The signal socket on a servo motor's plastic end cover. Heights run outward from the cover's flat pad (0).

- Plug: four M2 screws at 15 x 10 mm, seated at 6. It has nine 0.5 mm contacts, 2 mm apart in rows of five and four, 2.3 mm between rows. The plug's nose is just under 10.5 x 7.5 mm, with one corner left out. Two guides on it need recesses 5 x 1.2 mm, 6.1 mm apart across the rows, down to 0.4.
- Pins run from -2.2, where wires are soldered, to 4.3.
- Cover: window 11.6 x 9.6 mm. Round it runs a channel 1.7 deep, 20.4 x 15 outside and 13.8 x 11.8 inside. Low fences leave 22.8 x 17.4 mm for the socket.
- The joint to the cover must be watertight (IP65) and needs no later opening.
- Screws are tightened repeatedly in service.
- About 90 °C; 100,000 a year.

Nine pins and four threads must hold their places to one plug, so the socket is moulded round pins and closed brass inserts in one shot. PBT-GF30 V0 suits the heat and can be welded to a cover of the same plastic.

The flange is 22.6 x 17.2 mm and 1.2 thick. A tongue on its back, 1 mm wide and 1.4 high, follows the channel's outer wall and is welded there all round, with no separate gasket. A plug of plastic fills the window and lengthens the grip on each pin to 2.4 mm.

Two blocks rise to 6, each with two inserts 4 mm deep, so the plug's screws pull on brass. Thick blocks would sink, so each is cored 4.4 mm deep from behind.

Walls between the blocks close the 10.5 x 7.5 mm room. A post about 2 mm square fills the corner by the missing tenth pin, and the plug fits one way only.

The model, in CadQuery:

```python
"""Encoder socket. Origin: the middle of the flange's back; z points out."""

import cadquery as cq

LEAD_IN = 0.3
DRAFT = 0.6
INSERT_D = 3
INSERT_L = 4
SIGNAL_FLANGE, SIGNAL_FLANGE_R, SIGNAL_FLANGE_T = (22.6, 17.2), 4, 1.2
WINDOW, SIGNAL_BACK = (11.6, 9.6), 1.2
CHANNEL_LAND = 1.1
TONGUE_W = 1
TONGUE_H = 1.4
SIGNAL_INSERTS, BLOCK_W, BLOCK_L, BLOCK_H = (15, 10), 4.5, 14.4, 6
SIGNAL_ROOM, SIGNAL_WALL, SIGNAL_WALL_H, SIGNAL_KEY = 7.5, 0.95, 5.4, 2
PANEL, PANEL_NECK, PANEL_GROOVE, PANEL_DEPTH = (2.3, 4.7), 3.4, 0.4, 0.5
BLOCK_CORING, BLOCK_CORING_DEPTH = (2, 5), 4.4
SIGNAL_PIN_D = 0.5
SIGNAL_PITCH = 2
SIGNAL_ROWS = 2.3
SIGNAL_PINS = [((k - 2) * SIGNAL_PITCH, side * SIGNAL_ROWS / 2) for k in range(5) for side in (1, -1)][:9]


def level(z, x=0, y=0):
    return cq.Workplane("XY", origin=(x, y, z))


CHANNEL, CHANNEL_R = [s - 2 * CHANNEL_LAND for s in SIGNAL_FLANGE], SIGNAL_FLANGE_R - CHANNEL_LAND

inner = (SIGNAL_INSERTS[0] - BLOCK_W) / 2

socket = level(0).rect(*SIGNAL_FLANGE).extrude(SIGNAL_FLANGE_T).edges("|Z").fillet(SIGNAL_FLANGE_R)

window = cq.Sketch().rect(*(s - 0.2 for s in WINDOW)).vertices().fillet(1)
socket = socket.union(level(0).placeSketch(window).extrude(-SIGNAL_BACK, taper=DRAFT))

# the tongue as welded, without the 0.3 of its shear joint that melts away
tongue = (
    level(0)
    .rect(*CHANNEL)
    .extrude(-TONGUE_H)
    .edges("|Z")
    .fillet(CHANNEL_R)
    .faces("<Z")
    .chamfer(LEAD_IN)
)
tongue_room = (
    level(0)
    .rect(*(s - 2 * TONGUE_W for s in CHANNEL))
    .extrude(-TONGUE_H)
    .edges("|Z")
    .fillet(CHANNEL_R - TONGUE_W)
)
socket = socket.union(tongue.cut(tongue_room))

# each block carries two inserts
block_outline = (
    cq.Sketch()
    .rect(BLOCK_W, BLOCK_L)
    .vertices(">X")
    .fillet(2)
    .reset()
    .vertices("<X")
    .fillet(0.4)
)
block = (
    level(SIGNAL_FLANGE_T, SIGNAL_INSERTS[0] / 2)
    .placeSketch(block_outline)
    .extrude(BLOCK_H - SIGNAL_FLANGE_T, taper=DRAFT)
)
socket = socket.union(block).union(block.mirror("YZ"))

for side in (1, -1):
    wall = (
        level(SIGNAL_FLANGE_T, 0, side * (SIGNAL_ROOM + SIGNAL_WALL) / 2)
        .rect(2 * inner + 1, SIGNAL_WALL)
        .extrude(SIGNAL_WALL_H - SIGNAL_FLANGE_T, taper=DRAFT)
    )
    socket = socket.union(wall)

coring_outline = cq.Sketch().rect(*BLOCK_CORING).vertices().fillet(0.5)
for side in (1, -1):
    coring = (
        level(0, side * SIGNAL_INSERTS[0] / 2)
        .placeSketch(coring_outline)
        .extrude(BLOCK_CORING_DEPTH, taper=DRAFT)
    )
    socket = socket.cut(coring)

key = (inner - SIGNAL_KEY / 2 + 0.2, (SIGNAL_KEY - SIGNAL_ROOM) / 2 - 0.3)  # the plug fits one way only
socket = socket.union(
    level(SIGNAL_FLANGE_T, *key)
    .rect(SIGNAL_KEY + 0.6, SIGNAL_KEY + 0.6)
    .extrude(SIGNAL_WALL_H - SIGNAL_FLANGE_T, taper=DRAFT)
)
socket = socket.cut(level(SIGNAL_WALL_H, *key).rect(1.2, 1.2).extrude(-2, taper=DRAFT))

# a framed panel between the inserts, its neck toward the pins
panel_places = [(side * (SIGNAL_INSERTS[0] - 0.3) / 2, 0) for side in (1, -1)]
groove = (
    cq.Sketch()
    .rect(SIGNAL_INSERTS[0], PANEL_NECK + 2 * PANEL_GROOVE)
    .push(panel_places)
    .rect(*(s + 2 * PANEL_GROOVE for s in PANEL))
    .reset()
    .rect(SIGNAL_INSERTS[0], PANEL_NECK, mode="s")
    .push(panel_places)
    .rect(*PANEL, mode="s")
    .reset()
    .clean()
)
socket = socket.cut(level(BLOCK_H).placeSketch(groove).extrude(-PANEL_DEPTH))

# recesses for the plug's guides
socket = socket.cut(
    level(SIGNAL_FLANGE_T).rarray(1, SIGNAL_ROOM - 1.4, 1, 2).rect(5, 1.2).extrude(-0.8)
)

socket = socket.cut(
    level(BLOCK_H).rarray(*SIGNAL_INSERTS, 2, 2).circle(INSERT_D / 2).extrude(-INSERT_L)
)
socket = socket.cut(
    level(-SIGNAL_BACK)
    .pushPoints(SIGNAL_PINS)
    .circle(SIGNAL_PIN_D / 2)
    .extrude(SIGNAL_BACK + SIGNAL_FLANGE_T)
)

result = socket
```
